The last gear of an actuator turns its screw journal with 4 N m, either way, at up to 100 rpm. It also passes on the screw's pull of 3,000 N.

Measure backward from the journal's shoulder, which is 9.95 mm in diameter. Behind it the journal is a hexagon, 8.1 mm across flats with 0.8 mm corner radii, for 6 mm. An M8 thread begins at 8 mm, and its nut, 13 mm across flats, clamps the gear to the shoulder with 10 N m. In pull, the gear's front face presses on a thrust washer of 10 x 24 mm.

The driving pinion has 11 teeth, module 0.8, 20° and shift +0.4, at 21.2 mm centres. It reaches from 0.5 mm ahead of the shoulder to 8.8 mm behind it. The ratio is 3.82. The room is 40 mm wide and greased; the bosses of its cover screws come to 18.0 mm from the journal's axis. 50,000 a year are needed.

A ratio of 3.82 to an 11-tooth pinion gives 42 teeth, with a shift of −0.4 for the 21.2 mm centres. The tip circle is 34.6 mm, which leaves 2.7 mm to each side wall and 0.7 mm to the nearest screw boss.

The teeth see 4 N m / 16.8 mm = 238 N. Over a width of 8 mm that is about 105 MPa, within reach of hardened sintered steel. Pressing also forms the hexagon bore, which would otherwise have to be broached.

The bore is 8.16 mm across flats, 0.06 mm over the journal's hexagon, so the gear slides on by hand and the nut then clamps it. The width of 8 mm brings the rear face to where the thread begins. Both faces are flat and full, without a recessed web: the nut bears on one and the thrust washer on the other, and the pull goes straight through. A plain disc also needs only simple press tooling.

The model, in CadQuery:

```python
"""Output gear. z runs forward along the journal's axis, and the journal's shoulder is at z = 1.5."""

import math
import cadquery as cq

STAGE_3 = (0.8, 11, 42)
SHIFT, BACKLASH, PRESSURE_ANGLE = 0.4, 0.05, 20  # pinions are shifted out, wheels in; each tooth is thinned by BACKLASH
WHEEL_BACK, WHEEL_FRONT = -6.5, 1.5  # the gear's rear face, and its front face on the shoulder
GEAR_AF = 8.1
GEAR_CORNER = 0.8
GEAR_FIT = 0.06


def polar(radius, degrees):
    return radius * math.cos(math.radians(degrees)), radius * math.sin(math.radians(degrees))


def gear_outline(module, teeth, shift, z):
    """Involute spur teeth with round roots, the first tooth on +x."""
    angle = math.radians(PRESSURE_ANGLE)
    pitch = module * teeth / 2
    base, tip, root = pitch * math.cos(angle), pitch + module * (1 + shift), pitch - module * (1.25 - shift)
    start = max(base, root + 0.25 * module)

    def involute(r):
        roll = math.acos(min(base / r, 1))
        return math.tan(roll) - roll

    at_base = (module * (math.pi / 2 + 2 * shift * math.tan(angle)) - BACKLASH) / (2 * pitch) + involute(pitch)
    flank = [(r, math.degrees(at_base - involute(r))) for r in (start + (tip - start) * k for k in (0, 0.15, 0.4, 0.7, 1))]
    step = 360 / teeth
    outline = cq.Workplane("XY", origin=(0, 0, z))
    for a in (k * step for k in range(teeth)):
        outline = (
            outline.spline([polar(r, a - half) for r, half in flank])
            .threePointArc(polar(tip, a), polar(tip, a + flank[-1][1]))
            .spline([polar(r, a + half) for r, half in flank[::-1]])
            .threePointArc(polar(root, a + step / 2), polar(start, a + step - flank[0][1]))
        )
    return outline.close()


def wheel_outline(stage, z):
    return gear_outline(stage[0], stage[2], -SHIFT, z)


def gear_hexagon(z, length, play=0.0):
    return (
        cq.Workplane("XY", origin=(0, 0, z))
        .polygon(6, (GEAR_AF + play) / math.cos(math.radians(30)))
        .extrude(length)
        .edges("|Z")
        .fillet(GEAR_CORNER)
    )


gear = wheel_outline(STAGE_3, WHEEL_BACK).extrude(WHEEL_FRONT - WHEEL_BACK)
gear = gear.cut(gear_hexagon(WHEEL_BACK, WHEEL_FRONT - WHEEL_BACK, GEAR_FIT))

result = gear
```
